The powered lid of a food box swings on two arms, each in its own fork. This part is the axle of one arm.

- Datum: the fork's middle. Its two aluminium cheeks are 3 mm thick, with outer faces 64 mm apart and 5 mm bores.
- Between them turn an arm, 45 mm wide, and beside it a gear sector or a spacer, 12 mm wide, all on the same axis. Arm and sector have 5 mm bores and are doweled together.
- Motion: a quarter turn, slowly, many times a day. Grease is allowed.
- Load: up to 670 N from the gear's teeth, on the sector, centred 4.7 mm from the inner face of one cheek.
- Room: 5 mm beyond each cheek. At one end a motor's housing stands 8 mm from the axis.
- It must not wander out, yet come out for repair without damage to the fork.
- Damp air and wet cleaning. 2,000 a year.

A plain pin that can be drawn from either side meets this best. It is turned from stainless 304 for the damp and ground between its ends.

The diameter is 4.96 mm, which gives 0.04 mm of play for grease in the 5 mm bores. The cheek next to the gear takes most of the 670 N, about 600 N. On 19.3 mm² that is 31 MPa in shear. The doweled arm and sector support the pin almost up to the cheek, so it hardly bends.

A groove near each end, 4 mm across at its floor and 0.75 wide, takes a standard E-clip. The clip is just over 9 mm across and clears the motor's housing by about 3 mm. The grooves' inner edges are 64.4 mm apart, and each 0.7 mm thick clip has 0.05 mm of play in its groove, so the pin floats by 0.5 mm in the 64 mm fork without jamming.

Beyond them 2.5 mm is left at each end, groove included, for a length of 69.4 mm. Chamfers of 0.4 mm lead it in.

The part in build123d (millimetres):

```python
"""Hinge pin. Along z, with a groove for a DIN 6799 clip at each end; the arm turns on it in grease."""

from build123d import *

SHEET_T = 3
HINGE_PIN_D = 5
FORK_IN = (66, 124)
FORK_W = FORK_IN[1] - FORK_IN[0] + 2 * SHEET_T
PIN_GRIP, PIN_FIT, PIN_END = FORK_W + 0.4, 0.04, 2.5
CLIP_D = 4
CLIP_GROOVE = 0.75


def rod(d, start, way, length):
    return Solid.make_cylinder(d / 2, length, Plane(start, z_dir=way))


def ring(bore, outside, length, z=0):
    return rod(outside, (0, 0, z), (0, 0, 1), length) - rod(bore, (0, 0, z), (0, 0, 1), length)


with BuildPart() as p:
    Cylinder((HINGE_PIN_D - PIN_FIT) / 2, PIN_GRIP + 2 * PIN_END)
    chamfer(p.edges().filter_by(GeomType.CIRCLE), 0.4)
    for z in (PIN_GRIP / 2, -PIN_GRIP / 2 - CLIP_GROOVE):
        add(ring(CLIP_D, 2 * HINGE_PIN_D, CLIP_GROOVE, z), mode=Mode.SUBTRACT)

result = p.part
```
